A two-fibre connector is opened to exchange its plugs, and this covers its underside; 400,000 a year, indoors. Behind the noses, two plugs 6.25 mm apart have 3.3 mm round necks from 13.75 to 16.1 and 3.3 square keys to 17.3, half sunk in the body above; half of a 70 N cable pull reaches them through this cover, which the body can take in a 2.05 × 1.25 pocket, 1.4 deep, between the necks at 15.55. The body leaves open everything below the axis to 17.5, then a space more than 1.5 below it, 9.15 wide to 24.6 and narrowing to 5.15 at 27.5. A sleeve, inside 11.25 × 5.05 at 13.8 and 11.05 × 4.85 at 25, starts at 14.4; its 9.15 wide opening underneath, edged by 0.4 lips up to 2.2 below the axis, ends at 24.7. Home, it holds the cover; slid back 3.5 mm, it frees it.

The sleeve can hold only what lies outside its opening, so the cover has wings at the front, 11.2 mm wide and ending at 17.5, and a tail that runs on to 27.5. Home, the sleeve covers both, and its lips sit in two grooves in the wings. Slid back 3.5 mm, its front edge stands at 17.9 and its opening ends at 28.2, and the cover drops out.

Half-round seats and square pockets match the plugs' necks and keys. A 2 × 1.2 mm key, 1.2 high, passes the cover's share of the pull to the body: 35 N over 2.1 mm² is 17 MPa in shear. Behind the seats the floor is cut 1.5 mm below the axis to leave the fibres their room.

Glass-filled PBT keeps it stiff. It is a plain open tray, so a two-plate mould parted at the seam makes it without slides, gated between the plugs.

CAD program (CadQuery, mm):

```python
"""Lid."""

from math import radians, tan
import cadquery as cq

PITCH = 6.25
NECK_D, NECK_X, KEY_X = 3.3, -16.1, -17.3
PLAY = 0.15
FIT = 0.05
BODY_X, WING_X, LID_X, ROOM_X, REAR_X = -13.8, -17.5, -27.5, -29, -30
WEDGE = [(BODY_X, 11.2, 5, 0.5), (-25, 11, 4.8, 0.5), (REAR_X, 6, 4.7, 0.5)]
PAD_FRONT, PAD_REAR, PAD_W, PAD_R, TONGUE_W = -15, -24.6, 9, 2, 3.8
ROOM_W, ROOM_END_W, ROOM_H, PEG_L, PEG_W, PEG_H = 7.8, 3, 1.5, 2, 1.2, 1.2
SLEEVE_X = -14.4
SLEEVE_W = 13
SLEEVE_H = 6.7
LIP_W, LIP_Z = 0.4, -2.2
SEAT = NECK_D + FIT
PLUG_Y = (-PITCH / 2, PITCH / 2)


def across(x):
    """The plane square to the axis at x; its own x is the piece's y."""
    return cq.Workplane("YZ", origin=(x, 0, 0))


def both_sides(half):
    """An outline that is symmetric about the axis, given by its half on the +y side."""
    return [*half, *[(x, -y) for x, y in half[::-1]]]


def stations(rows):
    """Rounded sections across the axis, to loft through. Their sides lean in from z = 0, for draft."""
    sections = []
    for x, w, h, r in rows:
        edge = (w - taper(h / 2, 1)) / 2
        points = [(w / 2, 0), (edge, h / 2), (-edge, h / 2), (-w / 2, 0), (-edge, -h / 2), (edge, -h / 2), (w / 2, 0)]
        section = cq.Sketch().polygon(points).vertices(">Y or <Y").fillet(r)
        sections.append(section.moved(cq.Location(cq.Vector(0, 0, x))))
    return sections


def taper(length, angle):
    """What a width or diameter gains by draft over a length."""
    return 2 * abs(length) * tan(radians(angle))


def pad():
    """The lower pad, with its tongue."""
    body = (
        cq.Workplane("XY", origin=(PAD_REAR, 0, -SLEEVE_H / 2))
        .box(PAD_FRONT - PAD_REAR, PAD_W, SLEEVE_H / 2, centered=(False, True, False))
        .edges("|Z and <X")
        .fillet(PAD_R)
    )
    tongue = cq.Workplane("XY", origin=(PAD_FRONT, 0, -SLEEVE_H / 2)).box(
        2 * (SLEEVE_X - PAD_FRONT), TONGUE_W, SLEEVE_H / 2, centered=(True, True, False)
    )
    return body.union(tongue)


def room():
    """The room in which the fibres part and bow, at 30 mm radius or more."""
    outline = both_sides([(ROOM_X, ROOM_END_W / 2), (PAD_REAR, ROOM_W / 2), (KEY_X, ROOM_W / 2)])
    return cq.Workplane("XY", origin=(0, 0, -ROOM_H)).polyline(outline).close().extrude(SLEEVE_H)


def wedge():
    """Body and lid as one, with the grooves for the sleeve's lips, the lower pad, and the seats of the plugs' necks and keys."""
    shell = cq.Workplane("YZ").placeSketch(*stations(WEDGE)).loft(ruled=True)
    grooves = (
        across(BODY_X)
        .pushPoints([(side * (PAD_W + LIP_W + 2 * PLAY) / 2, LIP_Z + FIT - 0.5) for side in (1, -1)])
        .rect(LIP_W + 2 * PLAY, 1)
        .extrude(REAR_X - BODY_X)
    )
    # Seats and key pockets
    plugs = [(y, 0) for y in PLUG_Y]
    seats = across(BODY_X).pushPoints(plugs).circle(SEAT / 2).extrude(NECK_X - BODY_X)
    pockets = across(NECK_X).pushPoints(plugs).rect(SEAT, SEAT).extrude(WING_X - NECK_X)
    return shell.cut(grooves).union(pad()).cut(seats).cut(pockets)


def lid_share():
    """The lid's share of the wedge: the lower half of the seats, and a floor that passes through the sleeve's cut-out."""
    side = PAD_W / 2
    front = cq.Workplane("XY", origin=(WING_X, 0, -SLEEVE_H)).box(
        SLEEVE_H, SLEEVE_W, SLEEVE_H, centered=(False, True, False)
    )
    floor = (
        cq.Workplane("XY", origin=(0, 0, -ROOM_H))
        .polyline(both_sides([(LID_X, side - PAD_R), (PAD_REAR, side), (NECK_X, side)]))
        .close()
        .extrude(-SLEEVE_H)
    )
    return front.union(floor)


def peg():
    """The key between the seats, by which the lid takes its half of the plugs' pull."""
    return cq.Workplane("XY").center((BODY_X + KEY_X) / 2, 0).slot2D(PEG_L, PEG_W).extrude(PEG_H)


result = wedge().intersect(lid_share()).cut(room()).union(peg())
```
